A drone's landing leg is a carbon tube, 12 mm outside, that breaks at about 40 N m; the piece that joins it to the arm must outlast it, so that a bad landing costs only the leg. The datum is the underside of the arm's mount: a boss there, 15 mm across, has an M8 x 1 thread that ends 6.9 mm up at the arm's own tube, and two recesses cut the boss back to 6 mm from the axis; the leg's tube stands on the same axis, with its upper end 3 mm below the boss and its foot 145 mm below. Around the axis 12 mm of radius is free, a broken leg is changed on site with a spanner, and 1,000 pieces are needed a year.

The joint must carry more than the tube's 40 N m, which has grown to about 44 at the boss. I turn it from 7075 bar, with a sleeve below, a collar, and a stud above.

- **Sleeve:** 14 mm outside, bored 12.1 and 11 mm deep, which leaves 0.05 mm all round for adhesive. Its section of 119 mm³ yields at about 60 N m. In 6061 the same wall would yield at 33 and fail before the leg.
- **Stud:** 6.7 mm long, so it stops 0.2 mm short of the thread's end and clear of the arm's tube. A neck of 6.5 mm lets the collar seat fully. It holds 33 mm² x 500 MPa = 16.6 kN, which at the boss's shortest lever of 6 mm gives about 100 N m.
- **Collar:** 19 mm across and 3 mm thick, it covers the boss. Two flats take a 17 mm spanner, and a 1.5 mm radius leads into the sleeve.

The part in CadQuery (millimetres):

```python
"""Leg socket. z runs up from the underside of the leg's foot; the datum, the underside of the arm's mount, is at z = 145."""

import cadquery as cq

LEAD_IN = 0.3
ARM_Z = 163
MOUNT_Z = (-18, 13)
LEG_THREAD = 8
LEG_PITCH = 1
LEG_Z = (20, 142)
COLLAR_Z, STUD_L, STUD_NECK, SPANNER = ARM_Z + MOUNT_Z[0], 6.7, (6.5, 1.5), 17  # stud and flats
SOCKET_SLEEVE, SOCKET_COLLAR, SOCKET_BLEND = (14, 131), (19, COLLAR_Z - 3), 1.5  # diameter and lower end
LEG_STUD = [(STUD_NECK[0], 0), STUD_NECK, (LEG_THREAD, STUD_NECK[1]), (LEG_THREAD, STUD_L - LEG_PITCH / 2), (LEG_THREAD - LEG_PITCH, STUD_L)]
LEG_SOCKET_OUT = [SOCKET_COLLAR, (SOCKET_COLLAR[0], COLLAR_Z), *[(d, COLLAR_Z + z) for d, z in LEG_STUD]]
LEG_SOCKET_IN = [(12.7, SOCKET_SLEEVE[1]), (12.1, SOCKET_SLEEVE[1] + LEAD_IN), (12.1, LEG_Z[1]), (0, LEG_Z[1])]


def half_section(points):
    """The points of a round piece's section from (diameter, z)."""
    return [(d / 2, z) for d, z in points]


socket = (
    cq.Workplane("XZ")
    .moveTo(SOCKET_SLEEVE[0] / 2, SOCKET_SLEEVE[1])
    .lineTo(SOCKET_SLEEVE[0] / 2, SOCKET_COLLAR[1] - SOCKET_BLEND)
    .tangentArcPoint((SOCKET_SLEEVE[0] / 2 + SOCKET_BLEND, SOCKET_COLLAR[1]), relative=False)
    .polyline(
        half_section([*LEG_SOCKET_OUT, (0, LEG_SOCKET_OUT[-1][1]), *LEG_SOCKET_IN[::-1]]),
        includeCurrent=True,
    )
    .close()
    .revolve(360, (0, 0), (0, 1))
    .intersect(cq.Workplane("XY").box(SPANNER, 2 * SPANNER, ARM_Z, centered=(True, True, False)))
)

result = socket
```
